On top of a camera crane's column, two discs of 215 mm diameter stand 91 mm apart, so that a key can reach the screws between them. Four of these parts hold the discs apart and together, on a radius of 94 mm. Each disc is 15 mm thick and has a countersunk M10 hole at each place, for screws 35 mm long. The boom and fork above weigh 4.6 kN, and an unbalanced camera can add a moment of 1.22 kN m in any direction. The parts must stay within the discs' edge. Yearly need: 80.

With the moment in line with two opposite posts, each of them takes 1.22 kN m / 0.188 m = 6.5 kN, one in tension and one in compression. A quarter of the weight brings the pressed one to 7.6 kN.

A plain round post is enough, turned from 6061-T6 bar. At 24 mm diameter it reaches a radius of 106 under a disc of 107.5. Beside the M10 thread 374 mm² remain, so the stress is 20 MPa. Square ends, faced to 91 mm, keep the discs parallel. Each end is tapped 24 deep; the 35 mm screw enters by 20 and never bottoms. Both ends are alike, so the post can't be fitted the wrong way round. A 0.5 mm chamfer takes off the edges before anodising.

The part in build123d (millimetres):

```python
"""Cage post."""

import math
from build123d import *

CAGE_H = 91
PITCH = {3: 0.5, 4: 0.7, 5: 0.8, 6: 1, 8: 1.25, 10: 1.5, 12: 1.75, 16: 2, 24: 3}
UP = (0, 0, 1)
DOWN = (0, 0, -1)
ON_END = (Align.CENTER, Align.CENTER, Align.MIN)
CUT = Mode.SUBTRACT


def toward(at, way):
    return Location(Plane(origin=at, z_dir=way))


def outline(corners):
    """A face through corners (x, y) or (x, y, radius); a negative radius is a chamfer."""
    points, ends, edges = [Vector(*c[:2]) for c in corners], [], []
    for k, p in enumerate(points):
        r = corners[k][2] if len(corners[k]) > 2 else 0
        a, b = (points[k - 1] - p).normalized(), (points[(k + 1) % len(points)] - p).normalized()
        half = math.radians(a.get_angle(b)) / 2
        back = r / math.tan(half) if r > 0 else -r
        ends.append((p + a * back, p + (a + b).normalized() * (r / math.sin(half) - r) if r > 0 else None, p + b * back))
    for k, (start, middle, end) in enumerate(ends):
        if (start - ends[k - 1][2]).length > 1e-6:
            edges.append(Edge.make_line(ends[k - 1][2], start))
        if (end - start).length > 1e-6:
            edges.append(Edge.make_line(start, end) if middle is None else Edge.make_three_point_arc(start, middle, end))
    return Face(Wire(edges))


def turned(*profile, mode=Mode.ADD):
    """Revolves corners (diameter, z) or (diameter, z, chamfer) about z."""
    revolve(Plane.XZ * outline([(c[0] / 2, c[1], -c[2] if len(c) > 2 else 0) for c in profile]), Axis.Z, mode=mode)


def drill(d, points, way, depth, lead=0):
    """Holes from points along way; lead is the chamfer at the mouth."""
    with Locations(*[toward(p, way) for p in points]):
        Cylinder(d / 2, depth, align=ON_END, mode=CUT)
        if lead:
            Cone(d / 2 + lead, d / 2, lead, align=ON_END, mode=CUT)


def tap(m, points, way, depth):
    """Blind threads, with the core drill's run-out under them."""
    drill(m, points, way, depth)
    drill(round(m - PITCH[m], 1), points, way, depth + 2.5 * PITCH[m])


with BuildPart() as post:
    turned((0, 0), (24, 0, 0.5), (24, CAGE_H, 0.5), (0, CAGE_H))
    tap(10, [(0, 0, 0)], UP, 24)
    tap(10, [(0, 0, CAGE_H)], DOWN, 24)

result = post.part
```
